A small indoor drone holds its height by air pressure. Gusts from its own rotors reach the sensor inside the body and upset the reading. This part calms the air at the sensor but must let slow pressure changes through.

- Sensor: 2.5 x 2 mm, 0.95 mm high, soldered on a circuit board, with a vent hole in its top. The vent must stay open.
- Free space, centred on the sensor: 4.6 x 4.6 mm, and 4.3 mm above its top.
- No load but its own weight, and falls of 1 m.
- Placed by hand, 200,000 a year.

Open-cell foam does both jobs: air seeps through its pores, so slow changes arrive and short gusts are damped. A moulded cover would need a calibrated leak and a tool of its own.

The pad is 4 x 4 mm, so it overhangs the sensor by 0.75 mm on two sides and 1 mm on the others, and a slightly crooked placing still covers the vent. At 2.5 mm thick it stays 1.8 mm below whatever lies above and is not squeezed, which would close its pores. It is stuck down at the sensor's edges only, so that no adhesive covers the vent.

A steel-rule die cuts it from sheet. The corners are rounded by 0.5 mm.

The part in CadQuery (millimetres):

```python
"""Barometer foam."""

import cadquery as cq

FOAM_R = 0.5  # the corners of die-cut pads
FOAM = (4, 4, 2.5)

foam = (
    cq.Workplane("XY")
    .box(*FOAM, centered=(True, True, False))
    .edges("|Z")
    .fillet(FOAM_R)
)

result = foam
```
